- Anchors the fixed end of an air cylinder to a gripper's cross member. The cylinder swings ±3° while it works a pair of hooks.
- Datum: the outer face of the 3 mm aluminium sheet that covers the member, midway between the member's two T-slots. These lie 40 mm apart, one above the other, and take M8 nuts; the sheet has a clearance hole for each screw.
- Cylinder eye: 15.8 mm wide, 14 mm outer radius, for a 16 mm pin. Its centre is 35 mm out from the face and 8 mm below the datum.
- The pin has a head and a circlip, with 40.2 mm between them.
- Force: 1,870 N pushing towards the member and 1,680 N pulling away, at every grip.
- Two per gripper, 200 a year, on a robot where weight counts.

With the eye held on one side only, the pin would bend and twist the mount. I make it a clevis, which loads the pin from both sides.

The pin's 40.2 mm grip takes a block 40 mm wide, and the 15.8 mm eye swings in a 16 mm slot, each with 0.2 mm of play. That leaves two cheeks of 12 mm. Each push presses them at 1,870 / (2 × 12 × 16) = 5 MPa, so 6061 aluminium is ample.

The block is 40 × 50 × 60 mm, sawn from flat bar. One straight 16 mm slot is milled down to a 19 mm floor, which leaves 2 mm behind the swinging eye. Both cheeks are reamed in one pass, so the pin lines up.

Two M8 screws sit in the slot's floor, 20 mm above and below the middle, one for each T-slot. Their heads are sunk 8.5 mm and clear the eye. The pull acts 8 mm below the middle, so the lower screw takes most of it: 1,680 × 28 / 40 = 1,180 N. The parts are tumbled, then anodised.

The model, in build123d:

```python
"""Cylinder mount."""

import math
from typing import NamedTuple
from build123d import *

DRAFT = 1.5
CLEAR = {3: 3.4, 4: 4.5, 5: 5.5, 6: 6.6, 8: 9, 10: 11, 12: 13.5, 16: 17.5, 20: 22}
CELL = 40
LEVER_T = 12
CYLINDER_EYE = 16
CYLINDER_PIVOT = 35
CYLINDER_DROP = -8
CLEVIS_W, CLEVIS_FLOOR = CYLINDER_EYE + 2 * LEVER_T, 19


class Pivot(NamedTuple):
    """A clevis pin, the eye round it, and its circlip to DIN 471."""
    d: float
    eye: float
    groove: float
    back: float
    lug: float
    hole: float
    gap: float


CYLINDER_JOINT = Pivot(16, 14, 15.2, 2.2, 3.7, 1.7, 3.3)
UP, DOWN, NEAR, FAR, RIGHT, LEFT = (Vector(*v) for v in ((0, 0, 1), (0, 0, -1), (0, -1, 0), (0, 1, 0), (1, 0, 0), (-1, 0, 0)))
SLOPE = math.tan(math.radians(DRAFT))


def outline(circles, inset=0, z=0):
    """The line that runs anticlockwise round circles (x, y, r) like a belt; a negative r is a hollow."""
    wheels = [(Vector(x, y, z), r - inset) for x, y, r in circles]
    runs = []
    for (a, ra), (b, rb) in zip(wheels, wheels[1:] + wheels[:1]):
        turn = math.atan2((b - a).Y, (b - a).X) - math.acos((ra - rb) / (b - a).length)
        out = Vector(math.cos(turn), math.sin(turn))
        runs.append((a + out * ra, b + out * rb))
    return Wire([e for (p, q), (r, _) in zip(runs, runs[1:] + runs[:1]) for e in (Edge.make_line(p, q), Edge.make_tangent_arc(q, q - p, r))])


def prism(circles, z0, z1):
    return Solid.extrude(Face(outline(circles, 0, z0)), (0, 0, z1 - z0))


def mound(circles, root, top, inset=None):
    """A cast pad or pocket that narrows from its root to its top."""
    return Solid.make_loft([outline(circles, 0, root), outline(circles, inset or 2 * SLOPE * abs(top - root), top)], ruled=True)


def spun(points, centre=(0, 0)):
    """A body of revolution about z, from (r, z) points."""
    return Solid.revolve(Face(Wire.make_polygon([(r, 0, z) for r, z in points])), 360, Axis.Z).moved(Pos(*centre))


class Cut(NamedTuple):
    """A machined feature: its mouth lies at `at`, and the tool comes from `out`."""
    kind: str
    name: str
    at: Vector
    out: Vector
    d: float = 0
    depth: float = 0
    open_d: float = 0  # the opening that is there before the cut
    thread: float = 0  # depth of full thread
    pitch: float = 0
    sink: float = 0
    circles: tuple = ()


def spot(point, level, out):
    """A point on a face that looks along an axis, from the two other coordinates and the face's level."""
    a, b = point
    return Vector(a, b, level) if out.Z else Vector(a, level, b) if out.Y else Vector(level, a, b)


def drilled(name, points, level, out, d, depth, sink=0, kind="hole"):
    return [Cut(kind, name, spot(p, level, out), out, d, depth, sink=sink) for p in points]


def counterbored(points, level, out, size, depth, head_depth):
    return drilled(f"M{size} clearance", points, level, out, CLEAR[size], depth) + drilled("counterbore", points, level, out, {6: 11, 8: 15, 12: 20, 16: 26}[size], head_depth, kind="flat")


def tap_drill(cut):
    return round(cut.d - cut.pitch + 0.001, 1)


def chamfer_ring(cut):
    """What a chamfer takes off a rim that lies at z = 0."""
    side, floor = 1 if cut.kind == "edge" else -1, (cut.out.Y - cut.out.Z) * cut.depth
    top, tip = side * cut.sink, side * (cut.depth - cut.sink)
    if len(cut.circles) == 1:
        *centre, r = cut.circles[0]
        return spun([(r - top, 0), (r + tip, 0), (r + tip, floor)], centre)
    cone = mound([(x, y, r + tip) for x, y, r in cut.circles], floor, 0, top + tip)
    return prism([(x, y, r + tip / 2) for x, y, r in cut.circles], floor, 0) - cone if side > 0 else cone


def cutter(cut):
    """The room that a feature leaves."""
    if cut.kind in ("edge", "mouth"):
        return Pos(cut.at) * (chamfer_ring(cut) if cut.out.Z else Plane.XZ * chamfer_ring(cut))
    if cut.kind == "pocket":
        flat = Face(outline(list(cut.circles)))
        return Solid.extrude(Pos(cut.at) * (flat if cut.out.Z else Plane.XZ * flat), -cut.out * cut.depth)
    r = cut.d / 2
    if cut.kind in ("face", "rim"):
        return Plane(cut.at, z_dir=cut.out) * spun([(cut.open_d / 2, 0), (r, 0), (r, -cut.depth), (cut.open_d / 2, -cut.depth)])
    side = [(cut.sink / 2, 0), (r, r - cut.sink / 2)] if cut.sink else [(r, 0)]
    if cut.kind == "tap":
        side += [(r, -cut.thread), (r := tap_drill(cut) / 2, -cut.thread)]
    point = 0.6 * r * (cut.kind in ("hole", "tap", "ream", "tooling"))
    return Plane(cut.at, z_dir=cut.out) * spun([(0, 0), *side, (r, -cut.depth), (0, -cut.depth - point)])


def machine(cuts):
    """Takes the features out of the part that is being built."""
    for name in dict.fromkeys((c.name, c.kind) for c in cuts):
        add([cutter(c) for c in cuts if (c.name, c.kind) == name], mode=Mode.SUBTRACT)


CYLINDER_MOUNT = ((-CLEVIS_W / 2, 0, -30), (CLEVIS_W / 2, 50, 30))
MOUNT_SCREWS = [(0, s * CELL / 2) for s in (-1, 1)]
CYLINDER_MOUNT_CUTS = (counterbored(MOUNT_SCREWS, CLEVIS_FLOOR, FAR, 8, CLEVIS_FLOOR + 1, 8.5)
                       + drilled("pin hole", [(CYLINDER_PIVOT, CYLINDER_DROP)], -CLEVIS_W / 2, LEFT, CYLINDER_JOINT.d, CLEVIS_W + 1, kind="ream"))


def block(box, cuts):
    """A length of flat bar between two corners."""
    low, high = map(Vector, box)
    with BuildPart() as piece:
        with Locations(low):
            Box(*(high - low), align=Align.MIN)
        machine(cuts)
    return piece.part


with BuildPart() as mount:
    add(block(CYLINDER_MOUNT, CYLINDER_MOUNT_CUTS))
    with Locations((0, CLEVIS_FLOOR)):
        Box(CYLINDER_EYE, CELL, 2 * CELL, align=(Align.CENTER, Align.MIN, Align.CENTER), mode=Mode.SUBTRACT)

result = mount.part
```
